- Holds a crossbar with satellite antennas and aerials above the seedling racks of a driverless field machine.
- Datum: centreline, at the top of two steel foot plates.
- The foot plates lie 700 mm each side. Each is 38 mm wide across the machine, with M8 bolt heads 32 mm fore and aft of its middle.
- The crossbar stands on two 16 mm round spacers at 320 mm each side. Their lower ends are 316 mm above the datum. An M6 bolt passes down through each.
- The bar and its equipment weigh about 3 kg. Someone may also grab the bar, 350 mm above the datum, with 300 N fore or aft.
- Antenna cables must be able to follow the support down one side without a sharp corner.
- Rain, sun and engine vibration.
- 100 needed yearly.

A grab of 300 N decides the section, since the antennas weigh little. Near an end of the bar, one leg takes nearly all of it: at most 300 N × 350 mm = 105 N m at its foot. A 28 × 2 mm tube has a section modulus of 990 mm³, so it sees 106 MPa in mild steel S235, which yields at 235 MPa. The tube also leaves 5 mm of foot plate on each side for the weld.

I bend the arch from one length, with two 110 mm corners. That makes no joint at the top, where shaking would work on it, and the cables can lie along the curve. The centreline of the top run is 302 mm above the plates, so its upper side meets the spacers at 316 mm.

Two 6.6 mm holes go straight through the top run, 320 mm each side of the middle. They are far from the bends, so they stay round.

CAD program (CadQuery, mm):

```python
"""Antenna arch. X forward, Y left, Z up, from the machine's origin: the brief's datum lies at X 1398, Y 0, Z 1995."""

import cadquery as cq

CLEAR = {3: 3.4, 4: 4.5, 5: 5.5, 6: 6.6, 8: 9, 10: 11, 12: 13.5, 16: 17.5}  # ISO 273
RACK_X = 1398
RACK_Y = 700
RACK_Z = (1006, 1990)
ARCH_Z = 2297


def bent(d, wall, radius, x, y, z0, z1):
    """Tube, bent at each upper corner."""
    path = (
        cq.Workplane("YZ", origin=(x, 0, 0))
        .moveTo(y, z0)
        .lineTo(y, z1 - radius)
        .tangentArcPoint((y - radius, z1), relative=False)
        .lineTo(-y + radius, z1)
        .tangentArcPoint((-y, z1 - radius), relative=False)
        .lineTo(-y, z0)
        .wire()
    )
    return (
        cq.Workplane("XY", origin=(x, y, z0))
        .circle(d / 2)
        .circle(d / 2 - wall)
        .sweep(path)
    )


ARCH = (28, 2, 110, RACK_X, RACK_Y, RACK_Z[1] + 5, ARCH_Z)
ARCH_BOLTS = [(RACK_X, -320), (RACK_X, 320)]

bolt_holes = (
    cq.Workplane("XY")
    .workplane(offset=ARCH_Z - 15)
    .pushPoints(ARCH_BOLTS)
    .circle(CLEAR[6] / 2)
    .extrude(30)
)

result = bent(*ARCH).cut(bolt_holes)
```
